Side wall of a small driverless vehicle that is screwed together from plates, for a one-off build. It closes the left flank, stiffens the floor and holds up the cover. Heights are from the ground, lengths from the vehicle's front face, in mm.

- Floor plate: its edge butts on the wall's inner face, with M4 threads at height 32, every 141 from 161 to 866.
- Front wall: lies across the wall's front end at 6, with 4.8 holes at heights 32, 132 and 232.
- Rear bar: lies across the rear end at 890, with 4.8 holes at heights 110 and 140.
- Cover: rests on the top edge at height 242, held by M3 screws at 343 and 817. A hand may lean on it with 100 N.
- Drive shaft: passes through at 88, height 80. Screw heads round it fill a circle of 60.5.
- Ground clearance: at least 20.

Three of this wall's four edges receive screws, so it needs thickness more than strength. I use 6 mm 5052-H32 sheet. An M4 thread in its edge leaves 1 mm of metal on each side, which is thin, so the threads run 12 mm deep, three diameters, to spread the load. The cover's M3 threads are 10 mm deep.

The outline is a plain 884 x 220 mm rectangle, laser-cut together with a 66 mm hole for the drive shaft. That hole clears the ring of screw heads by nearly 3 mm all round.

Six holes along the bottom take the floor's screws. They are drilled 4.8 mm for M4, so that two separately cut plates still line up. They lie 10 mm above the lower edge, which puts that edge 22 mm off the ground and hides the floor's edge behind the wall.

The part in build123d (millimetres):

```python
"""Left wall, drawn lying flat: x runs back from the vehicle's front face, y up from the ground, z outward from the wall's inner face."""

from build123d import *

WALL = 6
WALL_H = 220
SKIRT = 22  # lower edge of the walls above the ground
SIDE_L = 884
SCREW_EDGE = 10  # screw lines from the walls' upper and lower edges
TOP = SKIRT + WALL_H
REAR = WALL + SIDE_L
SEAM_Z = SKIRT + SCREW_EDGE
CORNER_Z = (SEAM_Z, SKIRT + WALL_H / 2, TOP - SCREW_EDGE)
SIDE_SCREW_Y = range(161, 867, 141)
EDGE_TAP = 12
WALL_HOLE = 4.8  # ISO 273 coarse, for the scatter of the cut plates
BAR_Z, BAR_H = 100, 50
BAR_SCREW_Z = (BAR_Z + SCREW_EDGE, BAR_Z + BAR_H - SCREW_EDGE)
LID_SCREW_Y = (343, 817)
LID_TAP = 10
WHEEL_D = 160
AXLE_Y, AXLE_Z = 88, WHEEL_D / 2
SHAFT_HOLE_D = 66  # in the side wall
PITCH = {3: 0.5, 4: 0.7, 5: 0.8, 6: 1, 8: 1.25}
CORE = {3: 2.5, 4: 3.3, 5: 4.2, 6: 5, 8: 6.8}
RUN_OUT = 3  # pitches drilled past a blind thread
X = Vector(1, 0, 0)
Y = Vector(0, 1, 0)
CUT = Mode.SUBTRACT
SIDE_EDGE_TAPS = [((WALL, z, WALL / 2), -X, 4, EDGE_TAP) for z in CORNER_Z] + [((REAR, z, WALL / 2), X, 4, EDGE_TAP) for z in BAR_SCREW_Z] + [((y, TOP, WALL / 2), Y, 3, LID_TAP) for y in LID_SCREW_Y]


def facing(point, way):
    """A place whose z points along way."""
    return Location(Plane(point, z_dir=way))


def holes(points, d):
    with Locations(*points):
        Hole(d / 2)


def blind_taps(taps):
    for mouth, way, size, depth in taps:
        with Locations(facing(mouth, way)):
            Hole(size / 2, depth)
            Hole(CORE[size] / 2, depth + RUN_OUT * PITCH[size])


def side_outline():
    with BuildSketch() as outline:
        with Locations((WALL + SIDE_L / 2, SKIRT + WALL_H / 2)):
            Rectangle(SIDE_L, WALL_H)
        with Locations((AXLE_Y, AXLE_Z)):
            Circle(SHAFT_HOLE_D / 2, mode=CUT)
    return outline.sketch


with BuildPart() as wall:
    extrude(side_outline(), WALL)
    holes([(y, SEAM_Z) for y in SIDE_SCREW_Y], WALL_HOLE)
    blind_taps(SIDE_EDGE_TAPS)

result = wall.part
```
